This is the rear wall of a sealed electronics box on the front of a prosthetic knee. It lies on a flat frame face, in a U-shaped bay 57.6 mm wide. Positions are across and up from the knee axis; the bay's foot is at -46 mm and the box's top at +26. The frame's face ends at +20.5, and from the foot up to about -30 it has an opening up to 48 mm wide, through which the cables come. Four M2 screws at ±18, and at -11 and +12, pass box, circuit board and lid into the frame; one 2.2 mm tapping screw at 0, -39 holds box to lid. A dry patch of thread lock seals the four in the frame, where the lower two holes go right through. The board needs 4 mm behind it. Cables pass two grommets for 6 mm holes and 1.5 mm panel at ±12, -35.5. An 11 mm square sounder sits at -9.6, -12.8 and is heard through the frame at 0, -15. A lamp at 18, -20 must be seen from behind. A 2 mm foam gasket seals the rim. Kneeling presses the box on with 613 N, and brief immersion to 0.5 m must do no harm. Yearly need: 1,500.

The lamp decides the material: a clear copolyester passes its light, so no window has to be sealed in. Injection moulding forms posts, lip and holes in one shot.

The plate is 1.5 mm thick, as the grommets need, and lies flat on the frame, which backs it from about -30 to +20.5 mm. The top 5.5 mm stands free, and so does the foot, where the tapping screw draws the plate to the box. Round its edge runs a lip 1 mm wide and 1.35 mm high. The box's rim lands on this lip, so the foam is squeezed from 2 to 1.35 mm and no further, however hard the wearer kneels. The frame backs only some 115 mm of the lip, along the two sides; if these take all 613 N, they bear about 5 MPa, far below the 45 MPa or so at which copolyester yields.

Four drafted posts hold the board 4 mm off. Recesses behind them, 4.9 mm wide and 0.8 mm deep, take O-rings against the frame, because the screws pass right through. The fifth post has a blind pilot hole, so its screw opens no leak. A 4 mm sound hole is left for a waterproof vent, and the sounder gets a recess 0.5 mm deep. This recess is 11.4 mm wide at its mouth, 0.2 mm more than the sounder on each side, because one of 11 mm would narrow with its draft and keep the sounder out. Its corners are rounded to 0.5 mm and clear the sounder's by just under 0.1 mm; rounded to 1 mm, they would foul them by 0.13 mm. Beside the post at -18, -11, some 0.3 mm of plastic is left between this recess and the O-ring's, where the frame backs the plate.

The model, in CadQuery:

```python
"""Housing lid. x runs across, to the right as seen from the front, and z runs up, with the knee axis at z = 187; forward is -y, and the frame's face lies at y = -23.5."""

import cadquery as cq

WEB_FRONT = -23.5
BAY_W, BAY_FOOT, BAY_ROUND = 57.6, 141, 23
SOUNDER_X, SOUNDER_H, SOUNDER_W, SOUNDER_RECESS = -9.6, 174.2, 11, 0.5
SOUNDER_PLAY, SOUNDER_CORNER = 0.4, 0.5  # let the sounder's square corners in
KEY_WAY_H = 172
SOUND_D = 4
PAD_ROWS = [(138, 28, -38.5, 2), (150, 28, -42.5, 2.3), (168, 28, -46.5, 2.7), (190, 28, -48, 2.8), (216, 28, -46.5, 2.8)]
PAD_T, PAD_TOP = 2.6, 213
LID_T = 1.5
GASKET_T = 2
GASKET_SQUEEZE = 0.65
LIP_W = 1
LID_Y = WEB_FRONT - LID_T
RIM_Y = LID_Y - GASKET_T + GASKET_SQUEEZE
POST_D, POST_H, BOARD_T = 5, 4, 1
BOARD_Y = LID_Y - POST_H
LID_SEAL_D = 4.9
LID_SEAL_DEEP = 0.8
BOARD_SCREWS = [(x, h) for x in (-18, 18) for h in (176, 199)]
LID_SCREW, GROMMETS, GROMMET_D = (0, 148), [(-12, 151.5), (12, 151.5)], 6
MOULD_DRAFT = 1


def front_plane(y):
    """Sketch in x and z; extrudes forward."""
    return cq.Workplane("XZ", origin=(0, y, 0))


def bay(less=0):
    """The U of the electronics bay, open at the top."""
    return (
        cq.Sketch()
        .push([(0, BAY_FOOT + less + 50)])
        .rect(BAY_W - 2 * less, 100)
        .reset()
        .vertices("<Y")
        .fillet(BAY_ROUND - less)
        .reset()
    )


def discs(y, spots, d):
    return front_plane(y).pushPoints(spots).circle(d / 2)


def lid_outline(y, less=0):
    half = PAD_ROWS[0][1] - PAD_T - 0.3 - less
    outline = (
        bay(0.5 + less)
        .push([(0, PAD_TOP - less - 50)])
        .rect(2 * half, 100, mode="i")
        .reset()
    )
    return front_plane(y).placeSketch(outline)


sounder = (
    cq.Sketch()
    .push([(SOUNDER_X, SOUNDER_H)])
    .rect(SOUNDER_W + SOUNDER_PLAY, SOUNDER_W + SOUNDER_PLAY)
    .reset()
    .vertices()
    .fillet(SOUNDER_CORNER)
    .reset()
)

lid = (
    lid_outline(WEB_FRONT).extrude(WEB_FRONT - RIM_Y)
    .cut(lid_outline(LID_Y, LIP_W).extrude(GASKET_T))  # the lip sets the gasket's squeeze
    .union(discs(LID_Y, BOARD_SCREWS, POST_D + 0.2).extrude(POST_H, taper=MOULD_DRAFT))
    .union(discs(LID_Y, [LID_SCREW], POST_D + 0.2).extrude(POST_H + BOARD_T, taper=MOULD_DRAFT))
    .cut(discs(WEB_FRONT, BOARD_SCREWS, 2.4).extrude(LID_T + POST_H + BOARD_T, taper=-0.5))
    .cut(discs(BOARD_Y - BOARD_T, [LID_SCREW], 1.8).extrude(-5.4, taper=0.5))
    .cut(discs(WEB_FRONT, BOARD_SCREWS, LID_SEAL_D).extrude(LID_SEAL_DEEP))
    .cut(discs(WEB_FRONT, GROMMETS, GROMMET_D).extrude(LID_T))
    .cut(discs(WEB_FRONT, [(0, KEY_WAY_H)], SOUND_D).extrude(LID_T))
    .cut(front_plane(LID_Y).placeSketch(sounder).extrude(-SOUNDER_RECESS, taper=MOULD_DRAFT))
)

result = lid
```
